Grille for one window of a cooler door. It keeps leaves and burnt scraps off the cooler's fins.
- Window: 550 × 190 mm in a 3 mm steel door. The grille lies flat on the door's inner face.
- Above or below is another window with its own grille; the bar between them is 29 mm wide.
- At one end, nuts of 8.7 mm diameter stand on the same face, their centres 10 mm beyond the window's edge.
- 0.67 m³/s must pass at no more than 12 m/s.
- Nothing thicker than 8 mm may get through.
- It must stand a push by hand and brushing with water.
- Yearly need: 80.

The air asks for 0.67 / 12 = 0.056 m² of free area in a window of 0.105 m², so more than half has to be open. Round holes under 8 mm would leave a lot of metal between them. Slots of 47 × 7 mm do better: 190 of them give 0.060 m², and the air passes at 11 m/s.

They lie in 19 rows at a pitch of 10 mm, which leaves 3 mm bars. Every second row is shifted by half a pitch, so no bar runs unsupported for longer than one slot. All slots stay inside the window.

The sheet is 1.5 mm DC01, 560 × 210 mm. It laps the window by 10 mm above and below, where the shared bar still has 9 mm left between two grilles. At the ends it laps by only 5 mm, to clear the nuts. At 80 a year laser cutting beats a punching tool.

The model, in CadQuery:

```python
"""Mesh panel."""

import cadquery as cq

MESH_Y = 275
MESH_H = 190
MESH_T = 1.5
MESH_LAP = 10
MESH_SLOT, MESH_PITCH = (47, 7), (51, 10)


def mesh_slots():
    """Middles of the staggered slots."""
    rows, columns = int(MESH_H / MESH_PITCH[1]), int(2 * MESH_Y / MESH_PITCH[0])
    return [((u - columns / 2 + 0.25 + v % 2 / 2) * MESH_PITCH[0], (v - rows / 2 + 0.5) * MESH_PITCH[1]) for v in range(rows) for u in range(columns)]


w, h = MESH_Y + MESH_LAP / 2, MESH_H / 2 + MESH_LAP
r = MESH_SLOT[1] / 2
a = MESH_SLOT[0] / 2 - r
slot = (
    cq.Workplane("XY")
    .moveTo(0, -r)
    .lineTo(a, -r)
    .threePointArc((a + r, 0), (a, r))
    .lineTo(0, r)
    .lineTo(-a, r)
    .threePointArc((-a - r, 0), (-a, -r))
    .close()
    .val()
)

result = (
    cq.Workplane("XY")
    .rect(2 * w, 2 * h)
    .pushPoints(mesh_slots())
    .eachpoint(lambda loc: slot.moved(loc), True)
    .extrude(MESH_T, clean=False)
)
```
